We need the connector panel that closes the back of a robot's base. Datum: the middle of the base's lower rear edge, y across, z up. The rear face is 120 wide and 167 high. Its opening is 98 × 130, from z = 15 to 145, with a foam gasket in a rebate reaching 5.2 mm further out. M3 threads wait at y = ±54.5, z = 9.5 and 161.

The panel carries two round connectors (27 mm square flange, Ø19.5 body behind it, M2.5 screws on a 20 mm square), a 15-pole D-sub (28.4 × 10.7 shell, M3 jack screws 33.3 apart) and three M12 bulkhead air unions with 15 mm hexagons. Students plug and unplug these daily, in dusty rooms. A battery board and earth studs will be welded or screwed to its inside. 600 a year.

The panel has to seal the opening and hold six fittings that are handled daily. Laser-cut DC01 sheet suits this: every opening comes from one cut, studs can be welded on, and no tool is needed for 600 a year. It is powder coated after welding, with the earth studs, the seats of their lugs and all threads masked: the earth needs bare metal, and the screws need clean threads.

The sheet is 3 mm thick, so the connectors' screws thread straight into it: six turns for the M3 jack screws and more for the M2.5. These connectors need no loose nuts behind the panel.

The outline is 119 × 162 mm with R4 corners. It stays just inside the base's edges and covers the gasket all round.

The round connectors stand one above the other at y = 22, 42 mm apart, which leaves 15 mm between their flanges for fingers. The air unions stand at y = −31, 22 mm apart, and the D-sub sits above them all at z = 110. Its D-shaped opening has 0.25 mm of play all round.

CAD program (CadQuery, mm):

```python
"""Rear panel, drawn flat: x and y here are the brief's y and z. The face at z = 0 lies on the base, and the connectors' flanges lie on the face at z = 3."""

import math

import cadquery as cq

CLEAR = {2.5: 2.9, 3: 3.4, 4: 4.5, 5: 5.5, 6: 6.6, 8: 9}
PANEL_T, PANEL_HALF, PANEL_LOW, PANEL_HIGH, PANEL_R = 3, 59.5, 4, 166, 4
PANEL_SCREWS = [(y, z) for y in (-54.5, 54.5) for z in (9.5, 161)]
REAR_DSUB = (0, 110)
REAR_AIR = [(-31, 39 + 22 * i) for i in range(3)]
REAR_SOCKETS = [(22, 39), (22, 81)]  # motor power, encoders
SOCKET_PITCH = 20
SOCKET_HOLE = 20
DSUB_PITCH = 33.3
DSUB_REAR = (28.4, 10.7)
DSUB_PLAY = 0.25
BULKHEAD_HOLE = 12.3


def square(centre, pitch):
    return [(centre[0] + i * pitch / 2, centre[1] + j * pitch / 2) for i in (-1, 1) for j in (-1, 1)]


def dsub_screws(centre):
    return [(centre[0] + i * DSUB_PITCH / 2, centre[1]) for i in (-1, 1)]


SOCKET_SCREWS = [p for c in REAR_SOCKETS for p in square(c, SOCKET_PITCH)]


def dsub_shell(size, grow=0):
    """The D of a D-sub's shell, grown all round."""
    x, y = size[0] / 2, size[1] / 2
    top = x - size[1] / math.tan(math.radians(80))
    shell = cq.Workplane("XY").polyline([(-x, -y), (x, -y), (top, y), (-top, y)]).close()
    if grow:
        shell = shell.offset2D(grow, "intersection")
    return shell.extrude(PANEL_T).edges("|Z").fillet(size[1] / 4 + grow)


panel = (
    cq.Workplane("XY")
    .center(0, (PANEL_LOW + PANEL_HIGH) / 2)
    .rect(2 * PANEL_HALF, PANEL_HIGH - PANEL_LOW)
    .extrude(PANEL_T)
    .edges("|Z")
    .fillet(PANEL_R)
    .cut(dsub_shell(DSUB_REAR, DSUB_PLAY).translate((*REAR_DSUB, 0)))
)
for places, d in ((PANEL_SCREWS, CLEAR[3]), (REAR_AIR, BULKHEAD_HOLE), (REAR_SOCKETS, SOCKET_HOLE), (SOCKET_SCREWS, 2.5), (dsub_screws(REAR_DSUB), 3)):
    panel = panel.faces(">Z").workplane(origin=(0, 0, PANEL_T)).pushPoints(places).hole(d)

result = panel
```
